Twenty-four needles, 1.6 mm thick and 140 mm long, move up and down beside a sampler's arm and must be kept in line just above the vials. Measured from the lower edge of the arm beam's right flank (x outward, y along the beam, z up), the needles stand alternately at x 31 and 39, 11.65 mm apart along y and centred on y 0, and their tips rise no higher than z −36; the beam offers M4 threads at z 10, y −116.5, 0 and 116.5, in a gap of 4.5 mm between beam and cover, and the cover has a 10 mm hole opposite each thread for the screw's head and its key. A 6 mm stripper plate is screwed on underneath by M3 screws at x 24, y −70, 0 and 70, must clear vial caps at z −50, and may be pushed up with 130 N as the needles draw out; 60 guides are needed a year.

An angle does the job: one leg in the gap beside the beam, the other under the needles. It is 3 mm 5052, laser-cut, bent at 4 mm inside radius and powder-coated. The 130 N acts about 33 mm from the upright's middle. On a section 284 mm long and 3 mm thick that is only 10 MPa.

The shelf lies from z −38 to −35, so the raised tips never leave their holes. With the stripper below, 6 mm remains over the caps.

The needle holes are 2.4 mm, which gives 0.4 mm all round, and open to 4.4 mm at the top as a lead-in. They are drilled in a jig after bending, because an error in the bend would shift the whole pattern. The M4 holes are 4.5 mm, so the guide can settle where the needles put it before it is tightened. Three M3 threads in the shelf take the stripper, and the outer corners are rounded to 5 mm.

The part in build123d (millimetres):

```python
"""Needle guide. The raised needles stay in its holes. It goes on from below, and is tightened where the needles put it.

The lower edge of the beam's right flank, from which the brief measures, lies here at x 18, z 204.
"""

from build123d import *

METRIC = {2: (0.4, 2.2, 4.3, 4.4), 3: (0.5, 3.4, 6, 6.72), 4: (0.7, 4.5, 8, 8.96), 5: (0.8, 5.5, 10, 11.2)}
CHANNELS = 24
STEP_Y = 11.65
FIRST_SET = -159
ZIGZAG = 8
ZIGZAG_POINTS = [(ZIGZAG * (k % 2), (k - (CHANNELS - 1) / 2) * STEP_Y) for k in range(CHANNELS)]
ARM_X = -208
SPINE_HALF = 18
GUIDE_Z, GUIDE_HALF, GUIDE_T, GUIDE_HOLE = 166, 142, 3, 2.4
GUIDE_SCREWS = [(k * 10 * STEP_Y, 214) for k in (-1, 0, 1)]
STRIPPER_SCREWS = [(42, y) for y in (-70, 0, 70)]
BAR_X = (38, 62)
BAR_R = 5
NEEDLES = [(FIRST_SET - ARM_X + x, y) for x, y in ZIGZAG_POINTS]
WAYS = {"+X": (1, 0, 0), "-X": (-1, 0, 0), "+Y": (0, 1, 0), "-Y": (0, -1, 0), "+Z": (0, 0, 1), "-Z": (0, 0, -1)}


def spots(side, level, points):
    """Places on the face that looks toward side; points give the two other coordinates in the order x, y, z."""
    k = "XYZ".index(side[1])
    across = (0, 1, 0) if k == 0 else (1, 0, 0)
    return [Plane((*p[:k], level, *p[k:]), across, WAYS[side]).location for p in points]


def both(half):
    return (-half, half)


def turned(outline, mode=Mode.ADD):
    """A body of revolution about z from (diameter, z) corners."""
    with BuildSketch(Plane.XZ) as section:
        Polygon(*[(d / 2, z) for d, z in outline], align=None)
    return revolve(section.sketch, Axis.Z, mode=mode)


def holes(places, *steps):
    """Stepped holes, from (diameter, depth) corners of their wall."""
    with BuildPart() as cutter:
        turned([(0, 0), *[(d, -z) for d, z in steps], (0, -steps[-1][1])])
    with Locations(places):
        add(cutter.part, mode=Mode.SUBTRACT)


def drilled(places, d, depth):
    holes(places, (d, 0), (d, depth))


def clearance(places, m, depth):
    drilled(places, METRIC[m][1], depth)


def prism(axis, span, corners, mode=Mode.ADD):
    """An outline of (u, v) or (u, v, radius) corners, extruded along an axis; u, v are the two other coordinates in the order x, y, z."""
    plane = {"X": Plane.YZ.offset(span[0]), "Y": Plane.XZ.offset(-span[0]), "Z": Plane.XY.offset(span[0])}[axis]
    with BuildSketch(plane) as outline:
        Polygon(*[c[:2] for c in corners], align=None)
        for u, v, radius in (c for c in corners if len(c) == 3):
            fillet(outline.vertices().sort_by_distance((u, v, 0))[0], radius)
    extrude(outline.sketch, span[1] - span[0], WAYS["+" + axis], mode=mode)


def folded(axis, span, line, t, r):
    """Sheet of thickness t bent at inside radius r; line is its outer face, running counter-clockwise."""
    legs = [Vector(b[0] - a[0], b[1] - a[1]).normalized() for a, b in zip(line, line[1:])]
    inward = [Vector(-leg.Y, leg.X) * t for leg in legs]
    shifts = [inward[0], *[(a + b) / (1 + a.dot(b) / t ** 2) for a, b in zip(inward, inward[1:])], inward[-1]]
    inner = [(u + s.X, v + s.Y) for (u, v), s in zip(line, shifts)]
    rounded = lambda points, radius: [points[0], *[(*p, radius) for p in points[1:-1]], points[-1]]
    prism(axis, span, rounded(line, r + t) + rounded(inner, r)[::-1])


with BuildPart() as guide:
    folded("Y", both(GUIDE_HALF), [(SPINE_HALF, 224), (SPINE_HALF, GUIDE_Z), (BAR_X[1], GUIDE_Z)], GUIDE_T, GUIDE_T + 1)
    fillet(guide.edges().filter_by(Axis.Z).group_by(Axis.X)[-1], BAR_R)
    holes(spots("+Z", GUIDE_Z + GUIDE_T, NEEDLES), (GUIDE_HOLE + 2, 0), (GUIDE_HOLE, 1), (GUIDE_HOLE, GUIDE_T))
    clearance(spots("-X", SPINE_HALF, GUIDE_SCREWS), 4, GUIDE_T)
    drilled(spots("-Z", GUIDE_Z, STRIPPER_SCREWS), 3, GUIDE_T)

result = guide.part
```
